Between a bearing block and a servo motor, this part holds the motor in line with a ball screw; distances run from the block's face along the screw. The motor is 60 mm square, weighs 0.8 kg, gives 1.9 N m at peak, and seats at 58 mm with a 50 mm pilot and four M5 screws on a 70 mm circle at 45°, which reach through into the block. A round bearing retainer, also 50 mm across and true to the screw, stands 6.7 mm out of the block, and a 34 mm coupling turns between 14 and 46 mm. Its two clamp screws, at 19 and 41 mm and 11.6 mm off the axis, must be tightened from above after assembly. It works indoors under a housing; 1,000 a year.

The retainer and the motor's pilot are both 50 mm, so one straight bore can centre both. Bored in one pass, it holds the motor in line with the screw to within the play of the fits. That settles the part: a 58 mm length of 60 mm square 6061-T6 bar, bored through, with a 0.5 mm lead-in at each end.

The bar matches the motor's flange. It leaves 5 mm of wall at the flats and enough metal in the corners for four 5.5 mm clearance holes. The long screws clamp motor, mount and block together, so the mount needs no threads.

The 34 mm coupling turns with 8 mm of room all round. A window 30 mm wide and 32 mm long, in the top wall only, spans 14 to 46 mm. Both clamp screws can be reached through it, and the other three walls stay whole.

The part in OpenSCAD (millimetres):

```openscad
/*
X motor mount: z runs from the bearing block's face to the motor, and y points up.

The tables also hold sizes of the robot's other pieces, and their comments speak of those.
*/

$fn = 96;
eps = 0.01;

CLEAR = 5.5;
LEAD_IN = 0.5;

COUPLING_AT = -14;
MOUNT_R = 2;
MOUNT_SEAT = 11;
DIAGONALS = [45, 135, 225, 315];

retainer_d = 50;
coupling_length = 32;
mount_length = 58;
mount_slot_l = 32;
mount_slot_w = 30;
mount_slot_r = 5.5;
motor_square = 60;
motor_pilot = 50;
motor_pcd = 70;

module frame(w, h, radius) {
    offset(r = radius) offset(delta = -radius) square([w, h], center = true);
}

// A bore with its lead-in.
module seat(d, deep) {
    rotate_extrude()
        polygon([
            [0, eps],
            [d / 2 + LEAD_IN + eps, eps],
            [d / 2, -LEAD_IN],
            [d / 2, -deep],
            [0, -deep]
        ]);
}

module mount_outline() {
    frame(motor_square, motor_square, MOUNT_R);
}

module mount_window() {
    middle = -COUPLING_AT + coupling_length / 2;
    translate([0, middle]) frame(mount_slot_w, mount_slot_l, mount_slot_r);
}

module mount() {
    difference() {
        linear_extrude(mount_length) mount_outline();

        translate([0, 0, mount_length]) seat(motor_pilot, mount_length + eps);
        for (a = DIAGONALS)
            rotate([0, 0, a]) translate([motor_pcd / 2, 0, -eps])
                cylinder(d = CLEAR, h = mount_length + 2 * eps);

        // centres on the retainer
        mirror([0, 0, 1]) seat(retainer_d, MOUNT_SEAT);

        // for the key on the coupling's screws
        translate([0, motor_square, 0]) rotate([90, 0, 0])
            linear_extrude(motor_square) mount_window();
    }
}

mount();
```
